Job: the running surface of a drive wheel on a 4 kg indoor robot that vacuums and mops.

The wheel's hub is polycarbonate. Taking its axle and mid-plane as datum, the rim is 61 mm in diameter and 17 wide. A bead 3 mm wide stands 0.8 above the rim at the mid-plane, and eight gaps, each 4 mm wide, interrupt it at equal spacing. The axle runs 35 mm above the floor; speed control relies on that radius. As the wheel moves on its suspension, fixed parts come within 36 mm of the axle.

Each wheel carries up to 20 N and passes up to 0.9 N m. It runs on wet tile, wood and short rugs, must grip the edge of a 15 mm door sill, and must leave no marks. The robot turns on the spot, so side scrub is constant. We need 300,000 a year.

Grip on wet floors and sill edges calls for a soft tread with lugs, and 0.9 N m must not turn it on the hub: at the rim that is 0.9/0.0305 = 30 N.

I mould TPE straight onto the hub, in a grade that bonds to polycarbonate. The material also fills the eight gaps in the bead, so torque is held by shape as well as by the bond. The bead itself stops the tyre creeping sideways as the robot turns.

The outside is 70 mm in diameter, which sets the axle at 35. Two rows of 20 lugs are cut 1.8 mm deep and leave 2.7 mm of material over the rim. The rows are half a pitch apart, so one lug is always near the ground while the other row has a gap, and a sill edge finds a lug early. The mould parts between the rows, and each row tapers slightly toward its own side.

The model, in FreeCAD:

```python
"""Tyre."""

import math
import FreeCAD as App
import Part
from FreeCAD import Vector

DRAFT = 0.75
TYRE_D = 70
TYRE_WIDTH = 17
LUGS = 20
LUG_DEPTH = 1.8
HUB_D = 61

ORIGIN, X_AXIS, Z_AXIS = Vector(0, 0, 0), Vector(1, 0, 0), Vector(0, 0, 1)


def groove_outline(z):
    """The gap between two lugs at height z; it widens on the way up by the draft."""
    widening = z * math.tan(math.radians(DRAFT))
    flank = math.radians(90 - 72)
    x0, x1 = r - LUG_DEPTH - widening, r + LUG_DEPTH
    y1 = 6.6 / 2 + widening / math.cos(flank)
    y0 = y1 - (x1 - x0) * math.tan(flank)
    return Part.makePolygon([Vector(x0, -y0, z), Vector(x1, -y1, z), Vector(x1, y1, z), Vector(x0, y0, z), Vector(x0, -y0, z)])


def make_wheel_hub():
    """The space that the wheel hub takes up inside the tyre."""
    r, half = HUB_D / 2, TYRE_WIDTH / 2
    section = [(0, -half), (r - 0.1, -half), (r, -1.5), (r + 0.7, -1.5), (r + 0.8, 0), (r + 0.7, 1.5), (r, 1.5), (r - 0.1, half), (0, half), (0, -half)]
    wire = Part.makePolygon([Vector(x, 0, z) for x, z in section])
    hub = Part.Face(wire).revolve(ORIGIN, Z_AXIS, 360)
    gap = Part.makeBox(4, 1.85, 4, Vector(-2, r + 0.15, -2))
    return hub.cut([gap.rotated(ORIGIN, Z_AXIS, -angle) for angle in range(0, 360, 45)])  # the tyre keys into these gaps


r, half, pitch = TYRE_D / 2, TYRE_WIDTH / 2, 360 / LUGS

row = Part.makeCone(r, r - half * math.tan(math.radians(DRAFT)), half)
groove = Part.makeLoft([groove_outline(0), groove_outline(half)], True, True)
row = row.cut([groove.rotated(ORIGIN, Z_AXIS, i * pitch) for i in range(LUGS)])
row = row.rotated(ORIGIN, Z_AXIS, pitch / 4)

# two rows of lugs, half a pitch apart
tyre = row.fuse(row.rotated(ORIGIN, X_AXIS, 180)).removeSplitter()
tyre = tyre.cut(make_wheel_hub()).removeSplitter()

result = tyre
Part.show(result)
```
